The rotating ring of a pump's shaft seal is pushed by a spring and must be made to turn with the shaft. This part gives the spring its seat and turns the ring. The datum is a shaft shoulder, facing down, against which the part is clamped from below with 3 kN.
- Below the shoulder the shaft is 12 mm, with four grooves 4 mm wide whose floors lie 4.5 mm from the axis. The shoulder is 14 mm across, and a 16 mm sleeve presses from below.
- Spring: 21.5 mm outside, standing at shoulder level.
- Seal ring: underside 17 mm above the shoulder. Two opposite slots, 4.2 mm wide and 7 mm high, are cut into its 27 mm outside, in to 11.8 mm radius. The ring must stay free to slide as it wears.
- Driving torque: allow 0.2 N m.
- Coolant to 60 °C, 3,390 rpm; 8,000 a year.

One stamped piece of 1 mm 304 does both jobs: a splined washer with two fingers bent up from it.

The washer is 22 mm across, just enough to carry the 21.5 mm spring. Its hole has four 3.8 mm tongues for the shaft grooves, so drive doesn't depend on the clamping.

The fingers stand between 12 and 13 mm radius. That clears the spring by 1.25 mm and fits the ring's slots. They are 4 mm wide, which leaves 0.2 mm in the slot so that the ring can slide. Their tips reach 22 mm above the shoulder: 5 mm into the slots, with 2 mm left before they bottom.

Each finger carries 0.2 / (2 x 0.0125) = 8 N, about 19 mm above its root. It bends across its 4 mm width, where the section modulus is 2.7 mm³, so the stress in the upright part is near 57 MPa. The foot of the bend is loaded harder: there the strip lies flat, and the load twists it with 8 x 20 = 160 N mm. The shear is 160 / (0.282 x 4 x 1²) = 142 MPa, which counts as 142 x √3 = 246 MPa in tension. Annealed 304 may yield at 205 MPa, so the piece must be stamped from quarter-hard 304, which yields at about 515 MPa. The bends have a 1 mm inside radius, one sheet thickness.

The part in build123d (millimetres):

```python
"""Seal driver. Splined washer whose two fingers turn the seal ring.

Z = 0 is the washer's underside; the shaft shoulder is at Z = 1.
"""

from build123d import *

SHEET = 1
SLEEVE_BORE = 12.1
FINGER_R, FINGER_W, FINGER_H = 12, 4, 23
SPLINE_W = 4
SPLINE_ROOT = 4.5
SPLINE_BORE = 2 * SPLINE_ROOT + 0.4
UP = (Align.CENTER, Align.CENTER, Align.MIN)
CUT = Mode.SUBTRACT


def sheet_section(thickness, radius, *points):
    """Section of formed sheet; the metal lies to the left of the line."""
    with BuildSketch(Plane.XZ) as s:
        with BuildLine():
            FilletPolyline(*points, radius=radius)
            offset(amount=thickness, side=Side.LEFT)
        make_face()
    return s.sketch


def round_body(d, z0, z1, mode=Mode.ADD):
    with Locations((0, 0, z0)):
        Cylinder(d / 2, z1 - z0, align=UP, mode=mode)


def spline_hole():
    with BuildSketch() as s:
        Circle(SLEEVE_BORE / 2)
        with PolarLocations(SPLINE_BORE / 2 + 1, 4):
            Rectangle(2, SPLINE_W - 0.2, mode=CUT)
    return s.sketch


outside = FINGER_R + SHEET
with BuildPart() as p:
    round_body(2 * (FINGER_R - SHEET), 0, SHEET)
    extrude(sheet_section(SHEET, 2 * SHEET, (-outside, FINGER_H), (-outside, 0), (outside, 0),
                          (outside, FINGER_H)), FINGER_W / 2, both=True)
    extrude(spline_hole(), SHEET, mode=CUT)

result = p.part
```
